Under a robot's trolley, an 8 mm air hose and a 7 mm cable enter a turning drum. They must be gripped just before it, so that the coil inside does not drag on their other ends. This part holds the grip. Datum: the wrist axis and the trolley's underside; heights are downward.

- Trolley plate: 15 mm thick, with 5.5 mm holes at (68.5, −62) and (80.5, −62).
- The leads are pressed against this part's face at x = 62, centred 90 mm down. The clamp's two M4 screws come through from the far side, 76 and 104 mm down.
- A reducer fills a radius of 72.5 mm at the top; the drum, 64 mm in radius, starts 108 mm down.
- Pull on the leads: up to 100 N, any direction.
- It rides on the trolley, so weight counts.
- 60 a year.

A plain block hanging from the trolley reaches the clamp with no fold or weld. I saw it from 6061 flat bar, 25 × 20 mm and 110 mm long, which weighs about 150 g.

A pull of 100 N at 90 mm gives 9 N m. Across the 20 mm side that is about 5 MPa, so the section is set by its screws. The upper end takes two M5 threads 12 mm apart, 13 mm deep; 25 mm of bar gives both of them wall.

Two 4.5 mm cross holes pass the clamp's screws. The lower one is 6 mm from the end, so the post stops 110 mm down and goes no further beside the drum.

The face toward the wrist lies at x = 62. The nearest corner is then 81 mm from the axis and clears the reducer by 8 mm. The flat bar's own surface serves as the clamping face.

The part in OpenSCAD (millimetres):

```openscad
// Lead post. Hangs under the trolley, and holds hose and signal cable where they enter the drum.
// The origin is on the trolley's underside, at x = 62, y = -62 from the wrist axis; z points up, so the post runs down to z = -110.
// BOOM_Z, TUBE_Z, TUBE_TOP, TROLLEY_Z and LEAD_Z are heights above the floor.

$fn = 96;
eps = 0.01;

PITCH_M5 = 0.8;
CLEAR_M4 = 4.5;
BOOM_Z = 1562;
REACH_RAIL_BLOCK_H = 40;  // HGR25, HGH25
TUBE_H = 120;
TUBE_Z = BOOM_Z + 63;
TUBE_TOP = TUBE_Z + TUBE_H / 2;
PAD_H = 15;
TROLLEY_Z = TUBE_TOP + PAD_H + REACH_RAIL_BLOCK_H;
LEAD_POST_L = 25;
LEAD_POST_W = 20;
LEAD_POST_H = 110;
LEAD_POST_SCREWS = [6.5, 18.5];
LEAD_POST_TAP_DEPTH = 13;
LEAD_Z = 1650;
LEAD_CAP_SCREWS = [-14, 14];

// A blind tapped hole, going down from z = 0.
module blind_tap(d, pitch, depth) {
    core = (d - pitch) / 2;
    drilled = depth + 3 * pitch;
    rotate_extrude()
        polygon([
            [0, eps], [d / 2, eps], [d / 2, -depth], [core, -depth],
            [core, -drilled], [0, -drilled - 0.6 * core]
        ]);
}

difference() {
    translate([0, -LEAD_POST_W / 2, -LEAD_POST_H])
        cube([LEAD_POST_L, LEAD_POST_W, LEAD_POST_H]);

    for (x = LEAD_POST_SCREWS)
        translate([x, 0, 0])
            blind_tap(5, PITCH_M5, LEAD_POST_TAP_DEPTH);

    for (z = LEAD_CAP_SCREWS)
        translate([-eps, 0, LEAD_Z - TROLLEY_Z + z])
            rotate([0, 90, 0])
                cylinder(d = CLEAR_M4, h = LEAD_POST_L + 2 * eps);
}
```
